When a pump's tank is filled with soft grease, NLGI 000 to 00, dropped screws and similar debris must be caught at the filler neck, while a finer mesh elsewhere deals with particles. The part hangs in the neck, whose bore is 29.6 mm at the top and 9 mm long, and rests on the neck's top face under a screw cap that is 33 mm across inside its thread; below that face there is 60 mm of free depth. It must lift out by hand once the cap is off, carries only the grease poured through it, works at -10 to 80 °C, and is needed 2,000 times a year.

Soft grease flows slowly, so this is an open basket and not a mesh. It is injection moulded in PP, which resists grease and is strong enough for a part that carries so little.

A flange 32 mm across and 1.2 thick rests on the neck and fits inside the cap's 33 mm. The basket is 29 mm across at the top, 0.3 mm clear of the bore all round, and narrows to 24 at the foot, so it drops in easily and leaves its mould. It is 30 mm deep: the neck hides the first 9 mm, and 21 mm of open sides remain below.

Ten bars, 2 mm wide at the top, leave gaps of about 5 to 7 mm, which stop a dropped M6 screw's head but let grease through. The bars turn inward under the basket to a ring with a hole of about 5.5 mm, so the floor drains too.

CAD program (CadQuery, mm):

```python
"""Filler strainer."""

import math

import cadquery as cq

DRAFT = 0.5
SIEVE_D, SIEVE_FOOT, SIEVE_H, SIEVE_WALL, SIEVE_RIM, SIEVE_BARS, SIEVE_BAR, SIEVE_GAP = 29, 24, 30, 1.2, 3, 10, 2, 5


def turned(outline):
    """A solid of revolution about z, from (radius, z) points."""
    return cq.Workplane("XZ").polyline(outline).close().revolve(360, (0, 0, 0), (0, 1, 0))


def sieve_room():
    t = SIEVE_WALL
    return turned([(0, t), (SIEVE_D / 2 - t, t), (SIEVE_FOOT / 2 - t, t - SIEVE_H), (0, t - SIEVE_H)])


def window(z, spread):
    """The outline at height z of the opening between two bars, widened by spread on every side."""
    inner = SIEVE_GAP / 2 + 2 * SIEVE_BAR - spread
    outer = SIEVE_D + spread
    half_bar = SIEVE_BAR / 2 - spread
    middle = math.pi / SIEVE_BARS

    def at(radius, side):
        angle = middle + side * (middle - math.asin(half_bar / radius))
        return radius * math.cos(angle), radius * math.sin(angle)

    return (
        cq.Workplane("XY", origin=(0, 0, z))
        .moveTo(*at(inner, -1))
        .lineTo(*at(outer, -1))
        .threePointArc(at(outer, 0), at(outer, 1))
        .lineTo(*at(inner, 1))
        .threePointArc(at(inner, 0), at(inner, -1))
        .close()
        .val()
    )


r, foot = SIEVE_D / 2, SIEVE_FOOT / 2
spread = (SIEVE_H - SIEVE_RIM) * math.tan(math.radians(DRAFT))

# open all round, it passes grease and stops what falls in
basket = turned(
    [(0, -SIEVE_H), (foot, -SIEVE_H), (r, 0), (r + 1.5, 0), (r + 1.5, SIEVE_WALL), (0, SIEVE_WALL)]
).cut(sieve_room())

opening = cq.Workplane(obj=cq.Solid.makeLoft([window(-SIEVE_RIM, 0), window(-SIEVE_H, spread)], True))
for i in range(SIEVE_BARS):
    basket = basket.cut(opening.rotate((0, 0, 0), (0, 0, 1), i * 360 / SIEVE_BARS))

centre_hole = (
    cq.Workplane("XY", origin=(0, 0, -SIEVE_H))
    .circle(SIEVE_GAP / 2 + spread)
    .workplane(offset=SIEVE_H - SIEVE_RIM)
    .circle(SIEVE_GAP / 2)
    .loft(ruled=True)
)
basket = basket.cut(centre_hole)

result = basket
```
